- Part of a boat's hatch: the cabin's latches hook over it and pull the hatch down. Six a year, one for each side.
- Datum: hatch centre at the roof's surface; x outwards, z up.
- Hatch core: a 9 mm board, top at z = 26.2, edge at x = 302, solid from x = 215 outwards. Its gasket lies underneath from x = 283. Ribs stand below it at y = ±144.
- A plastic lid covers the core. Its skirt ends at z = 4.5, with its inner face near x = 310; it must carry no load. The gap between lid and core is 2 mm.
- Latches turn at x = 329, y = ±100. Hubs are 20 mm across, arms reach 41 mm along y, and they bear at z = 3.
- Load: 100 N from each latch, gasket and a knock on the antenna pole together.
- Hands touch it; rain and spray.

The pull has to get from outside the skirt to the top of the core without touching the lid. A bent Z does that: a ledge under the skirt, a web inside it and a tongue on the core. I cut it from 2 mm 5052 sheet, which bends without cracking.

The thickness fits twice. The ledge lies at z = 1 to 3, where the latches bear, and the tongue just fills the gap under the lid.

With 100 N about 20 mm out from the bend, a 30 mm strip sees 2,000 / 20 = 100 MPa; the sheet yields near 190.

One piece 300 mm long serves both latches. Notches 28 mm wide clear their hubs. Three M4 clinch studs at x = 248 pass through the core inboard of the gasket, and at y = 0 and ±128 their nuts miss the ribs. Left as cut, the ledge's edges would be sharp, and hands touch them. Top and bottom edges are broken by 0.3 mm, round the notches and along the keeper's ends too.

The model, in CadQuery:

```python
"""Keeper. A Z from rib to rib: its tongue lies on the core, and its ledge comes out under the skirt.

x and y run from the hatch centre; z = 0 is the ledge's underside, 1 above the roof.
"""

import cadquery as cq

SIDES = (1, -1)  # port, starboard
KEEL, DRAFT = 145, 90
WATER = KEEL + DRAFT
DECK = WATER + 145
CABIN_H = 139
RIM_H = 10
ROOF = DECK + CABIN_H
LID_BED = 2
CORE_T = 9
SEAL_T = 12
SEAL_SQUEEZE = 4.8
LATCH_X = 329
LATCH_PITCH = 200
KEEPER_L, KEEPER_T, KEEPER_GAP, KEEPER_EDGE_X, KEEPER_NOTCH, KEEPER_R = 300, LID_BED, 1, 333, 28, 3
KEEPER_BREAK = 0.3  # a hand meets the ledge: both its edges are broken by so much
KEEPER_WEB_X = 305
KEEPER_TONGUE_X = 240
KEEPER_STUD_X = 248
KEEPER_STUD_Y = (-128, 0, 128)
CORE_Z = ROOF + RIM_H + SEAL_T - SEAL_SQUEEZE
KEEPER_Z = ROOF + KEEPER_GAP
KEEPER_H = CORE_Z + CORE_T + KEEPER_T - KEEPER_Z

t, inside, outside = KEEPER_T, KEEPER_WEB_X, KEEPER_WEB_X + KEEPER_T
keeper = (
    cq.Workplane("XZ")
    .polyline([(inside, 0), (KEEPER_EDGE_X, 0), (KEEPER_EDGE_X, t), (outside, t), (outside, KEEPER_H), (KEEPER_TONGUE_X, KEEPER_H),
               (KEEPER_TONGUE_X, KEEPER_H - t), (inside, KEEPER_H - t)])
    .close()
    .extrude(KEEPER_L / 2, both=True)
)
for (x, z), radius in (((outside, t), t), ((inside, 0), 2 * t), ((inside, KEEPER_H - t), t), ((outside, KEEPER_H), 2 * t)):
    keeper = keeper.edges(cq.selectors.NearestToPointSelector((x, 0, z))).fillet(radius)

# the ledge is notched round the latches' hubs
notches = (
    cq.Workplane("XY")
    .pushPoints([(KEEPER_EDGE_X, s * LATCH_PITCH / 2) for s in SIDES])
    .slot2D(2 * (KEEPER_EDGE_X - LATCH_X) + KEEPER_NOTCH, KEEPER_NOTCH)
    .extrude(KEEPER_H)
)
keeper = keeper.cut(notches).edges("|Z and >X").fillet(KEEPER_R)

studs = (
    cq.Workplane("XY")
    .pushPoints([(KEEPER_STUD_X, y) for y in KEEPER_STUD_Y])
    .circle(4 / 2)  # for M4 clinch studs
    .extrude(KEEPER_H)
)
keeper = keeper.cut(studs)

keeper = (
    keeper.edges()
    .filter(lambda e: e.Center().x > outside + 2 * t and abs(e.Center().z - t / 2) > 0.01)
    .chamfer(KEEPER_BREAK)  # it runs on along the ends of web and tongue
)

result = keeper
```
